A stainless sheet hood covers the front end of a moving slide and carries an air valve of about 0.45 kg on its roof. The hood has a front wall only. Its far edge needs support, and the slide must run through below.

- Datum: the deck on which the hood stands, and the hood's centre line.
- The hood is 90 mm wide. Its roof's underside is 187 mm above the deck, and the part is welded to it.
- The slide is 56 mm wide, centred 9 mm to the right. With its rack it stands 64 mm above the deck, and it runs 200 mm through the part's plane.
- Nothing may touch the slide, and the hood must not rock.
- The deck ends in line with the hood's right side.
- Need: 60 a year.

The leg is a flat plate with a gateway, laser cut from 3.04 mm stainless 304, which welds directly to a stainless hood. It needs no bends.

It fills the hood's whole width of 90 mm and reaches from deck to roof. The gateway is 62 mm wide and 70 mm high. That leaves 3 mm on each side of the slide and 6 mm above the rack.

Because the slide runs 9 mm off centre, the two feet differ: 23 mm wide on the left and only 5 mm on the right. The valve weighs under 5 N, so even the narrow foot is hardly loaded, and it stops the hood from rocking. It is easily bent before it is welded in, so the plate has to be handled with care. The gateway's upper corners have a 4 mm radius.

The model, in FreeCAD:

```python
"""Hood leg. Straddles the slide."""

import FreeCAD as App
import Part
from FreeCAD import Vector

HEAVY = 3.04
BELT_TOP = 840
RAIL_SEAT = 2
PUSH_X = 262
RAIL_HEIGHT = 24
SLIDE = (56, 22)
RACK = 20
SLIDE_TOP = BELT_TOP - RAIL_SEAT + RAIL_HEIGHT + SLIDE[1]
HOOD_X = 253
HOOD = (90, 180, 190)

w, _, h = HOOD
leg = Part.makeBox(w, h - HEAVY, HEAVY, Vector(-w / 2, 0, 0))

slot_w = SLIDE[0] + 6
slot_h = SLIDE_TOP + RACK + 6 - BELT_TOP
slot = Part.makeBox(slot_w, 2 * slot_h, HEAVY, Vector(PUSH_X - HOOD_X - slot_w / 2, -slot_h, 0))
slot = slot.makeFillet(4, [e for e in slot.Edges if abs(e.BoundBox.ZLength - HEAVY) < 0.01])
leg = leg.cut(slot)

result = leg
Part.show(result)
```
